- Stops a disconnect switch from being closed while its door is open. The shut door must free it.
- Datum: its pivot pin; x runs along the box toward the fuses, y toward the door. A second pin is at (0, -14). Both are 5.9 mm in diameter, with 2.7 mm of free length.
- It must catch the switch lever's 9.5 mm drive pin, which rests at (-23.0, 12.7) at OFF and leaves toward -x on a 78 mm radius about (-56, -58). A pin coming back to OFF must be able to get in.
- A striker on the shut door reaches down to y = 5, at x = 28 to 30.5.
- A spring, 9.2 mm bore, pushes toward the door at x = 24. Its end is at y = -5 with the door shut.
- Load: 100 N on the handle gives 100 × 110 / 78 × 100 / 78 = 181 N at the drive pin.
- Dusty hall, 40 °C; 500 a year.

The spring has to engage this part when the door opens, and the shut door has to release it. That makes it a two-armed lever: spring and striker act on one arm, and the hook is on the other.

It is one flat piece of 2.28 mm S355, laser-cut, tumbled and zinc plated, with a drilled 6 mm pivot hole.

- **Hook:** its holding face stands square to the drive pin's path, 0.7 mm from the pin. The pull passes 1.8 mm to the side of the pivot that turns the hook further in. The 5.8 mm neck sees 181 × 8.3 / 12.8 + 181 / 13.2 = 131 MPa.
- **Nose:** slanted, so a returning pin lifts the hook and enters.
- **Curved slot:** it runs on the second pin and limits the swing to 26 degrees. The door uses 20, which lifts the hook about 3.5 mm clear of the pin's path. The other 6 keep the striker from driving the pawl against its stop.
- **Tongue:** 6 mm wide, it reaches 5 mm into the spring and keeps it in place.

The part in OpenSCAD (millimetres):

```openscad
// Pawl.

$fn = 96;

LINK = 2.28;
LEAN = 25;
LUG_Y = 80;
PAWL = [56, 84];
EYE_D = 6;
PIN_D = 5.9;
PAWL_LIFT = 20;
PAWL_OVER = 6;
PAWL_STOP = 14;
PAWL_W = 10;

hook = [[0, 7], [-20, 13], [-33, 13], [-41, 7], [-33, -1], [-31.7, -1], [-31.7, 7.2], [-20, 7.2], [-18, -2], [0, -7]];
swing = PAWL_LIFT + PAWL_OVER;
middle = 180 - (PAWL_LIFT - PAWL_OVER) / 2;

function arc(r, from, to, steps = 24) =
    [for (i = [0 : steps]) let (a = from + (to - from) * i / steps) r * [cos(a), sin(a)]];

// A slot about a pivot in which a pin travels through this angle.
module arc_slot(radius, angle, pin) {
    span = angle - 1 / radius * 180 / PI;
    start = 90 - span / 2;
    end = 90 + span / 2;
    r = (pin + 1) / 2;
    polygon(concat(arc(radius + r, start, end), arc(radius - r, end, start)));
    for (a = [start, end])
        rotate(a) translate([radius, 0]) circle(r);
}

module rounded_rectangle(size, r) {
    offset(r = r) square([size.x - 2 * r, size.y - 2 * r], center = true);
}

module pawl() {
    linear_extrude(LINK)
        difference() {
            union() {
                circle(9);
                rotate(-LEAN - PAWL_LIFT) polygon(hook);
                translate([39 / 2, 0]) rounded_rectangle([39, PAWL_W], 1);
                translate([LUG_Y - PAWL.x, -PAWL_W / 2]) rounded_rectangle([6, 10], 2);
                rotate(middle) arc_slot(PAWL_STOP, swing, PIN_D + 8);
            }
            rotate(middle) arc_slot(PAWL_STOP, swing, PIN_D);
            circle(EYE_D / 2);
        }
}

pawl();
```
